- Closes the service opening in the back of a robot's moulded skirt, and carries two distance sensors that look backward.
- Heights run from the floor, widths from the centreline.
- The opening is 258 mm wide and runs from about 70 to 475 mm. The skirt's lower edge is at 45 mm.
- The skirt is curved across and leans forward some 60 mm over this height. Its outer surface is given.
- Threaded inserts for six M4 screws sit in the skirt at ±137 mm, at heights 104, 274 and 444 mm.
- The skirt is moulded in nylon (PA6), which afterwards swells by about 0.5 % in room air and takes the inserts with it.
- The sensors have M18 threads and nuts, and sit at ±100 mm, 250 mm up. Each weighs 25 g.
- Staff take it off to reach battery and breakers.
- Splashes, and knocks from shoes.
- One per robot, 300 robots a year.

The hatch has to follow a surface that curves both ways, and 300 a year does not justify a closed mould this large. I form it from ABS sheet over a one-sided mould that copies the skirt's outside, then rout the edge and the holes. The finished wall is 2.9 mm.

It lies on the skirt instead of in a recess, so the skirt needs no step, and the hatch hides the cut edge of the opening. At 290 mm wide, from 54 to 494 mm high, it laps the opening by 16 mm at the sides and at least 13 mm above and below. That lap holds the screws, 8 mm in from the hatch's edge. It stops 9 mm above the skirt's lower edge. The corners have a 30 mm radius.

The screw holes are 7 mm and the sensor holes 18.5 mm, each drilled square to the surface so that heads and nuts sit square.

The screw holes are this wide because the skirt swells. From the hatch's middle, 0.5 % moves a corner insert 0.85 mm in height and 0.7 mm in width, 1.1 mm in all, and a plain 4.5 mm hole would give an M4 screw only 0.25 mm each way. A 7 mm hole gives 1.5 mm. Washers 12 mm wide and 1 mm thick go under the heads, and cover the hole even where the screw touches its side.

The part in FreeCAD (millimetres):

```python
"""Hatch."""

import math

import FreeCAD as App
import Part
from FreeCAD import Vector

SKIRT_ROWS = [(25, 296, -305, 238, 3.5, 2.7), (165, 280, -279, 222, 3.5, 2.7), (400, 231, -231, 188, 3, 2.5), (600, 191, -190, 156, 2.6, 2.4),
              (780, 152, -148, 122, 2.4, 2.3), (890, 126, -116, 97, 2.3, 2.3), (985, 108, -91, 81, 2.3, 2.3)]
HATCH_W, HATCH_Z0, HATCH_Z1, HATCH_R, HATCH_T = 290, 54, 494, 30, 2.9
HATCH_SCREWS = [(x, z) for x in (-137, 137) for z in (104, 274, 444)]
HATCH_HOLE = 7  # the swelling skirt moves its inserts by up to 1.1 mm; M4 screws with washers 12 x 1
REAR_SONAR_X, REAR_SONAR_Z = 100, 250  # in the hatch
SONAR_D = 18


def both(*places):
    """Each place, and its twin on the other side."""
    return [(side * x, *rest) for x, *rest in places for side in (1, -1)]


def drill(shape, places, d, depth):
    return shape.cut([Part.makeCylinder(d / 2, depth, point - normal * depth, normal) for point, normal in places])


def eased(rows, count):
    """Rows at even steps, on smooth curves through the given ones."""
    steps = [max(abs(v - u) for u, v in zip(a, b)) ** 0.75 for a, b in zip(rows, rows[1:])]
    rates = [[(v - u) / h for u, v in zip(a, b)] for a, b, h in zip(rows, rows[1:], steps)]
    between = [[(p * hq + q * hp) / (hp + hq) for p, q in zip(a, b)] for a, b, hp, hq in zip(rates, rates[1:], steps, steps[1:])]
    slopes, marks, out = [rates[0], *between, rates[-1]], [0], []
    for h in steps:
        marks.append(marks[-1] + h)
    for i in range(count):
        s = marks[-1] * i / (count - 1)
        k = min(sum(mark <= s for mark in marks), len(steps)) - 1
        h, t = steps[k], (s - marks[k]) / steps[k]
        out.append([(1 + 2 * t) * (1 - t) ** 2 * a + t * (1 - t) ** 2 * h * p + t * t * (3 - 2 * t) * b + t * t * (t - 1) * h * q
                    for a, b, p, q in zip(rows[k], rows[k + 1], slopes[k], slopes[k + 1])])
    return out


def oval(front, back, count):
    """Points round a unit oval whose two halves have their own fullness."""
    for k in range(count):
        c, s = math.cos(2 * math.pi * k / count), math.sin(2 * math.pi * k / count)
        n = back if c > 0 else front
        r = (abs(c) ** n + abs(s) ** n) ** (-1 / n)
        yield -s * r, c * r


def trunk_rings(rows, count):
    return [[Vector(u * half, v * (back if v > 0 else -front), z) for u, v in oval(nf, nb, 40)] for z, half, front, back, nf, nb in eased(rows, count)]


def lofted(rings, inset=0):
    """The smooth solid through the rings, or the one that lies inset inside it."""
    sections, last = [], len(rings) - 1
    for i, ring in enumerate(rings):
        before, after, n = rings[max(i - 1, 0)], rings[min(i + 1, last)], len(ring)
        points = [p - (ring[(k + 1) % n] - ring[k - 1]).cross(after[k] - before[k]).normalize() * inset for k, p in enumerate(ring)]
        if i in (0, last):
            axis = (ring[0] - ring[n // 2]).cross(ring[n // 4] - ring[-n // 4]).normalize()
            level = sum(p.dot(axis) for p in points) / n
            points = [p + axis * (level - p.dot(axis)) for p in points]
        curve = Part.BSplineCurve()
        curve.interpolate(Points=points, PeriodicFlag=True, Parameters=[float(k) for k in range(n + 1)])
        sections.append(Part.Wire([curve.toShape()]))
    return Part.makeLoft(sections, True, False, False, 8)


def skirt_skin(inset=0):
    return lofted(trunk_rings(SKIRT_ROWS, 16), inset)


def on_skin(skin, x, z):
    """The point where a line to the back leaves the skin, and the normal there."""
    line = Part.makeLine(Vector(x, 0, z), Vector(x, 400, z))
    point = max((v.Point for v in line.common(skin).Vertexes), key=lambda p: p.y)
    face = min(skin.Faces, key=lambda f: f.distToShape(Part.Vertex(point))[0])
    return point, face.normalAt(*face.Surface.parameter(point))


def lifted(places, by):
    return [(point + normal * by, normal) for point, normal in places]


skirt = skirt_skin()
REAR_SONARS = lifted([on_skin(skirt, x, z) for x, z in both((REAR_SONAR_X, REAR_SONAR_Z))], HATCH_T)
HATCH_PLACES = [on_skin(skirt, x, z) for x, z in HATCH_SCREWS]

hatch = Part.makeBox(HATCH_W, 400, HATCH_Z1 - HATCH_Z0, Vector(-HATCH_W / 2, 0, HATCH_Z0))
hatch = hatch.makeFillet(HATCH_R, [e for e in hatch.Edges if abs(e.Length - 400) < 0.01])
hatch = hatch.common(skirt_skin(-HATCH_T))
hatch = hatch.cut(skirt)
hatch = drill(hatch, lifted(HATCH_PLACES, HATCH_T + 1), HATCH_HOLE, HATCH_T + 2)
hatch = drill(hatch, lifted(REAR_SONARS, 1), SONAR_D + 0.5, HATCH_T + 2)

result = hatch
Part.show(result)
```
